Design the last leg segment of a table-top spider; the set is eight. It stands on the table, carries up to 0.9 N at its tip when the spider is pressed down, and is where the leg's tendon ends.

Set the datum at the centre of its knee-end rounding, x toward the toe, z toward the back, in mm. The neighbouring segment's rounding, radius 5, rolls against this one, its centre 10.4 from the datum. The toe's rounding is centred at x = 44. A leaf spring enters on a line 1.9 above the datum that dips at 13° toward the toe. Its tail is 5 wide and 2.25 thick, lies 14 to 20 along that line, and has a 2.2 hole at 16.6.

The 0.8 tendon arrives below the foot and pulls up to 1.9 N. Its length must be adjustable while the spider stands, with a straight driver: shank 4 x 75, handle 20. The segment above is 8 wide and bent 78 to 120° from straight, toward the side where the tendon runs, so it hangs over the foot. Painted off-white.

The tendon's end decides this piece. A knot couldn't be adjusted in place, so the tendon passes half round a screw and is clamped under its head.

The screw sits in a block 4.6 x 4.6 x 6 mm under the foot, centred at x = 34.5. Pointing straight back along the foot, it would aim the driver at the knee. The block is turned 30° to one side, so the driver passes outside. Its 1.75 mm hole lets a 2.2 mm screw form its own thread.

The rest is a bar 8 wide and 10 deep with round ends. One guide with a 1.6 mm bore, at x = 10.5, leads the tendon in. The knee end is hollow between 1.3 mm cheeks, with a funnel and a 5.2 x 2.45 mm slot for the spring, and a 1.7 mm pilot hole for the M2 set screw that pins it.

It is printed in PETG on its back, so the layers run along the foot and the block and guide stand upward.

The part in FreeCAD (millimetres):

```python
"""Foot."""

import math

import FreeCAD as App
import Part
from FreeCAD import Vector

DEPTH, WIDTH, SPAN = 10, 8, 44  # SPAN lies between the centres of the two round ends
CHEEK, BACK_WALL, EDGE = 1.3, 1, 0.4
LIPS, CHIN = {"upper": -4, "lower": 2.2}, 2  # how far the back reaches past the cheeks' centre at each knee, and how far the underside stops short of it
GUIDES_AT = (10.5, 33.5)
GUIDE_LENGTH, GUIDE_WIDTH, GUIDE_HEIGHT, GUIDE_BORE = 4, 4, 3.4, 1.6
GUIDE_MOUTH = 0.3  # a chamfer that spares the tendon
GUIDE_Z = -DEPTH / 2 - 1.5
TOE_POST, TOE_POST_LENGTH, TOE_POST_AT = 4.6, 6, 34.5  # a screw clamps the tendon on the foot's last block, in place of a knot, so that each leg can be trimmed
TOE_SKEW = 30
LEAF, LEAF_WIDTH = 0.2, 5
HEM_RADIUS, HEM_GAP = 0.8, 0.05  # at the strip's open end a hem keeps the leaves apart
LEAF_GAP = 2 * HEM_RADIUS + LEAF + HEM_GAP
SLOTS = {"upper": (16, 2.9), "lower": (13, 1.9)}  # each knee's slots: their rise, and their height at the cheeks' centre, which lifts the bows over the cheeks
SLOT_PLAY, SLOT_END_PLAY, FUNNEL = 0.2, 0.5, 3  # the set screw places a tail, and the slot's floor stays clear of it
FLEX = 14
TAIL = 5
SPRING_SCREW_AT, SPRING_SCREW_LENGTH, SPRING_SCREW_HEAD = FLEX + 2.6, 8, -2.8  # a set screw, sunk in the underside and painted over, pins each tail
SPRING_PILOT = 1.7
PILOT = 1.75
TOE_FACE = App.Placement(
    Vector(TOE_POST_AT, 0, -(DEPTH + TOE_POST) / 2), App.Rotation(Vector(0, 0, 1), TOE_SKEW)
) * App.Placement(
    Vector(-TOE_POST_LENGTH / 2, 0, 0), App.Rotation(Vector(0, 1, 0), -90)
)  # Z looks toward the driver, X toward the foot


def slot(knee):
    """A spring's middle line at the cheeks' centre; X runs into the segment."""
    rise, height = SLOTS[knee]
    return App.Placement(Vector(0, 0, height), App.Rotation(Vector(0, 1, 0), rise))


def round_bar(start, end, depth, width):
    """A bar along X with round ends, whose centres lie at start and end."""
    r, y = depth / 2, -width / 2
    outline = Part.Wire([
        Part.LineSegment(Vector(start, y, r), Vector(end, y, r)).toShape(),
        Part.Arc(Vector(end, y, r), Vector(end + r, y, 0), Vector(end, y, -r)).toShape(),
        Part.LineSegment(Vector(end, y, -r), Vector(start, y, -r)).toShape(),
        Part.Arc(Vector(start, y, -r), Vector(start - r, y, 0), Vector(start, y, r)).toShape(),
    ])
    return Part.Face(outline).extrude(Vector(0, width, 0))


def cross_section(x, width, height):
    """A rectangle across X."""
    y, z = width / 2, height / 2
    return Part.makePolygon([
        Vector(x, -y, -z), Vector(x, y, -z), Vector(x, y, z), Vector(x, -y, z), Vector(x, -y, -z)
    ])


def knee_room(knee):
    """The hollow between the cheeks, the funnel that leads the spring into its slot, and the set screw's pilot hole."""
    size = (LEAF_WIDTH + SLOT_PLAY, 2 * LEAF + LEAF_GAP + SLOT_PLAY)
    inside = WIDTH - 2 * CHEEK
    back = Part.makeBox(DEPTH, inside, DEPTH, Vector(-LIPS[knee] - DEPTH, -inside / 2, 0))
    underside = Part.makeBox(DEPTH, inside, DEPTH, Vector(CHIN - DEPTH, -inside / 2, -DEPTH))
    length, height = FLEX + DEPTH / 2, DEPTH - 2 * BACK_WALL
    middle = Part.makeBox(length, inside, height, Vector(FLEX - FUNNEL + 0.5 - length, -inside / 2, -height / 2))
    hollow = middle.fuse([back, underside]).removeSplitter()

    funnel = Part.makeLoft([
        cross_section(FLEX - FUNNEL, inside, 2 * FUNNEL),
        cross_section(FLEX, *size),
    ], True)
    reach = TAIL + SLOT_END_PLAY - SLOT_PLAY / 2
    tail = round_bar(FLEX - reach, FLEX + reach, size[1], size[0])
    screw = Part.makeCylinder(
        SPRING_PILOT / 2, SPRING_SCREW_LENGTH + 1.6, Vector(SPRING_SCREW_AT, 0, SPRING_SCREW_HEAD - 1)
    )
    room = hollow
    for part in (funnel, tail, screw):
        room = room.fuse(part.transformed(slot(knee).toMatrix()))
    return room.removeSplitter()


def make_segment(guides_at=GUIDES_AT, **knee_ends):
    """A bar with round ends and tendon guides, hollow at each of its knees. The foot has a lower knee only, so the cord holes of an upper knee aren't cut here."""
    rooms = [knee_room(knee).transformed(end.toMatrix()) for knee, end in knee_ends.items()]

    bottom = -DEPTH / 2 - GUIDE_HEIGHT
    guide = Part.makeBox(
        GUIDE_LENGTH, GUIDE_WIDTH, GUIDE_HEIGHT, Vector(-GUIDE_LENGTH / 2, -GUIDE_WIDTH / 2, bottom)
    )
    guide = guide.makeFillet(0.8, [
        e for e in guide.Edges
        if e.CenterOfMass.z < bottom + 0.01 and abs(e.CenterOfMass.y) > GUIDE_WIDTH / 2 - 0.01
    ])
    guide = guide.cut(Part.makeCylinder(
        GUIDE_BORE / 2, GUIDE_LENGTH, Vector(-GUIDE_LENGTH / 2, 0, GUIDE_Z), Vector(1, 0, 0)
    ))
    guide = guide.makeChamfer(GUIDE_MOUTH, [e for e in guide.Edges if e.isClosed()])

    segment = round_bar(0, SPAN, DEPTH, WIDTH)
    segment = segment.makeChamfer(EDGE, [
        e for e in segment.Edges if abs(e.CenterOfMass.y) > WIDTH / 2 - 0.01
    ])
    segment = segment.cut(rooms)
    segment = segment.fuse([guide.translated(Vector(x, 0, 0)) for x in guides_at])
    return segment.removeSplitter()


bar = make_segment(GUIDES_AT[:1], lower=App.Placement())

post = Part.makeBox(TOE_POST, TOE_POST, TOE_POST_LENGTH, Vector(-TOE_POST / 2, -TOE_POST / 2, -TOE_POST_LENGTH))
post = post.makeFillet(1.2, [
    e for e in post.Edges
    if e.CenterOfMass.x < -TOE_POST / 2 + 0.01 and abs(e.CenterOfMass.y) > TOE_POST / 2 - 0.01
])
post = post.makeChamfer(1, [
    e for e in post.Edges
    if e.CenterOfMass.z < -TOE_POST_LENGTH + 0.01 and e.CenterOfMass.x < TOE_POST / 2 - 0.01
])
sink_radius = PILOT / 2 + GUIDE_MOUTH
sink_depth = sink_radius / math.tan(math.radians(82 / 2))
down = Vector(0, 0, -1)
post = post.cut(Part.makeCylinder(PILOT / 2, TOE_POST_LENGTH, Vector(0, 0, 0), down))
post = post.cut(Part.makeCone(sink_radius, 0, sink_depth, Vector(0, 0, 0), down))

foot = bar.fuse(post.transformed(TOE_FACE.toMatrix())).removeSplitter()

result = foot
Part.show(result)
```
